Under a toy's head, a carrier holds the front axle and swings freely through 90 degrees about an upright 3 mm drive shaft. Measure from that shaft, heights from the floor. It works in a round well of 15 mm radius with its roof at 18.9 mm. The roof is 2 mm thick; two curved slots in it, 2.7 mm wide at 11.5 mm radius, start straight ahead and behind, and their ends stop the swing. A pinion on the shaft, 8.4 mm across, has its top at 16 mm. The axle lies at 9 mm, 2.4 mm thick on the left and 3 mm on the right. It arrives from below with its gear, which fills 5.8 mm each side of centre to a radius of 6.6 mm, and its wheels, 18 mm in diameter, from 7.5 to 11.7 mm out. A hand can press 50 N onto the axle. We need 200,000 a year.

The axle comes complete, so its seats must be open below. Two cheeks, 1.4 mm thick at the axle, stand just outside the gear at 5.9 mm. Each has a seat 0.2 mm larger than its journal and a throat 0.2 mm narrower than it, so the axle clicks in. The wheels press it upward, away from the throats.

The cheeks hang from a disc 1.4 mm thick and 14.6 mm in radius. The wheels reach a height of 18 mm, so two slots of 4.6 x 10 mm let them through. A central boss, 6.4 mm across, runs on the shaft and bears on the roof. It ends 0.1 mm above the pinion, which keeps the bracket in its well. With 25 N on each cheek, 3.5 mm from the boss, the disc sees about 20 MPa.

Two 2.4 mm pegs enter the curved slots and make the stops. Acetal gives the snap its spring and runs dry on steel. Flats of 0.4 mm keep the gate's scar off the well.

CAD program (FreeCAD, mm):

```python
"""Swivel bracket."""

import math
import FreeCAD as App
import Part
from FreeCAD import Vector

STOUT_D = 3
RUN_PLAY = 0.2
LEAD_IN = 0.7
PINION_W = 3.2
PINION_Z = 12.8
WELL_ROOF = 18.9
PEG_R = 11.5
PEG_D = 2.4
BRACKET_R, BRACKET_Z, CHEEK_X, CHEEK_T = 14.6, 17, 5.9, 1.6
GATE_FLAT = 0.4  # keeps the scar of the bracket's gate off the well
CHEEK_TIP, SNAP = (3.6, 2.8), 0.2  # half width and depth under the axle; the axle clicks in through throats that much narrower than itself
WHEEL_D = 18
WHEEL_W = 4
WHEEL_X = 7.7
AXLE_Z = WHEEL_D / 2
CROWN_SEAT_D = 2.4


def slope(degrees):
    return math.tan(math.radians(degrees))


def post(x, y, d, z0, z1, draft=0.6):
    """A round post or core pin, d across at its free end z1 and thicker at its root z0."""
    base, way, height = Vector(x, y, z0), Vector(0, 0, z1 - z0), abs(z1 - z0)
    if draft:
        return Part.makeCone(d / 2 + height * slope(draft), d / 2, height, base, way)
    return Part.makeCylinder(d / 2, height, base, way)


def prism(points, way):
    """A straight solid over the closed outline of those points."""
    return Part.Face(Part.makePolygon(points + points[:1])).extrude(way)


def rod(d, start, end):
    way = end - start
    return Part.makeCylinder(d / 2, way.Length, start, way)


def bearing(x, y, d, mouth, end, lead_in=LEAD_IN):
    """A shaft's bore, which narrows from a funnel at its mouth."""
    funnel = Part.makeCone(d / 2 + lead_in, d / 2 - 0.2, lead_in + 0.2, Vector(x, y, mouth), Vector(0, 0, end - mouth))
    return post(x, y, d, end, mouth, -0.55).fuse(funnel)


def cheek_journals():
    return (1, CROWN_SEAT_D), (-1, STOUT_D)


top, (half, depth) = WELL_ROOF - 0.5, CHEEK_TIP
foot = AXLE_Z - depth

plate_t = top - BRACKET_Z
flat_y = BRACKET_R - GATE_FLAT
plate = Part.makeCylinder(BRACKET_R, plate_t, Vector(0, 0, BRACKET_Z))
plate = plate.common(Part.makeBox(2 * BRACKET_R + 1, 2 * flat_y, plate_t, Vector(-BRACKET_R - 0.5, -flat_y, BRACKET_Z)))
window_w = WHEEL_W + 0.6
for s in (1, -1):  # the wheels reach up through it
    x = s * (WHEEL_X + (WHEEL_W + 0.2) / 2)
    window = Part.makeBox(window_w, 10, plate_t, Vector(x - window_w / 2, -5, BRACKET_Z))
    corners = [e for e in window.Edges if e.BoundBox.XLength < 0.01 and e.BoundBox.YLength < 0.01]
    plate = plate.cut(window.makeFillet(0.5, corners))

cheeks = []
x0, x1 = CHEEK_X, CHEEK_X + CHEEK_T - 0.2
flare, taper = (BRACKET_Z - AXLE_Z) * slope(0.55), (AXLE_Z - foot) * slope(5)
for s, d in cheek_journals():  # cheeks, each with an open seat over a lead-in
    throat = (d - SNAP) / 2
    side = [(6.5, BRACKET_Z), (half, foot + 1), (half - 0.8, foot), (throat + LEAD_IN, foot), (throat, foot + 2 * LEAD_IN), (throat, AXLE_Z)]
    x = s * (CHEEK_X + CHEEK_T / 2) - CHEEK_T
    outline = [Vector(x, y, z) for y, z in side + [(-y, z) for y, z in side[::-1]]]
    section = [
        (x0 - flare, BRACKET_Z), (x0, AXLE_Z), (x0 + taper, foot),
        (x1 - taper, foot), (x1, AXLE_Z), (x1 + flare, BRACKET_Z),
    ]
    drafted = prism([Vector(s * x, -8, z) for x, z in section], Vector(0, 16, 0))
    cheek = prism(outline, Vector(2 * CHEEK_T, 0, 0)).common(drafted)
    cheeks.append(cheek.cut(rod(d + RUN_PLAY, Vector(0, 0, AXLE_Z), Vector(s * BRACKET_R, 0, AXLE_Z))))

posts = [post(0, 0, 6.4, PINION_Z + PINION_W + 0.1, WELL_ROOF, 0)]
posts += [post(0, s * PEG_R, PEG_D, top, WELL_ROOF + 1.3, 0) for s in (1, -1)]
bracket = plate.multiFuse(cheeks + posts).removeSplitter()
bracket = bracket.cut(bearing(0, 0, STOUT_D + RUN_PLAY, PINION_Z + PINION_W + 0.1, WELL_ROOF, 0.3))

result = bracket.removeSplitter()
Part.show(result)
```
